A combat robot's weapon is a stack: a hard steel ring with an aluminium guard ring on either face. Something must separate each guard from the steel, so that the two metals don't rub each other under shock. The steel reaches at least 101.3 mm out, but a window behind its tooth opens it from 97 mm outward, between about 13 and 41°. The guards have an outside radius of 101.3 mm and a bore radius of 96 mm; bearings run on the steel inside that and must stay clear. Ten M2 screws clamp the stack at a radius of 97.9 mm, at 60, 86, 112, 138 and 164° and opposite. Their length leaves 3 mm for the two separators together. They carry clamping force only, at up to 3,530 rpm, with some oil about. Four are needed a year.

Only clamping force passes through, so a plain flat ring is enough. Acetal is stiff enough to hold the guards in place, takes no harm from oil and doesn't gall against either metal. It creeps under lasting pressure, which costs the screws part of their clamping force, so they go in with medium thread locker. A soft rubber would let the guards shift under shock.

Each ring is 1.5 mm thick, half of the 3 mm available, and is laser-cut from sheet in one operation with its ten holes of 2.2 mm.

The bore radius is 96 mm, level with the guards, which keeps the bearings' track free. Between a screw hole and the bore 0.8 mm remains, enough for a piece that is only squeezed. The outside radius is 100.8 mm, 0.5 mm inside the guards, so the softer edge is sheltered from scrapes, except at the steel's window: there the face toward the steel lies mostly bare, and only the guard backs it.

CAD program (build123d, mm):

```python
"""Cushion ring."""

import math
from build123d import *

def polar(r, angle):
    return r * math.cos(math.radians(angle)), r * math.sin(math.radians(angle))


M2_HOLE = 2.2
CUSHION_T = 1.5
BAND_BORE_R = 96
CUSHION_R = 100.8
RING_HOLE_R = 97.9
RING_SCREWS = [polar(RING_HOLE_R, angle + half) for angle in (60, 86, 112, 138, 164) for half in (0, 180)]  # M2, in two opposite groups of five; none is at the steel's window


def cushion_blank():
    with BuildSketch() as blank:
        Circle(CUSHION_R)
        Circle(BAND_BORE_R, mode=Mode.SUBTRACT)
        with Locations(*RING_SCREWS):
            Circle(M2_HOLE / 2, mode=Mode.SUBTRACT)
    return blank.sketch


with BuildPart() as cushion:  # a spacer: it keeps a guard band from fretting on the steel, and no bearing loads it
    extrude(cushion_blank(), CUSHION_T, dir=(0, 0, 1))

result = cushion.part
```
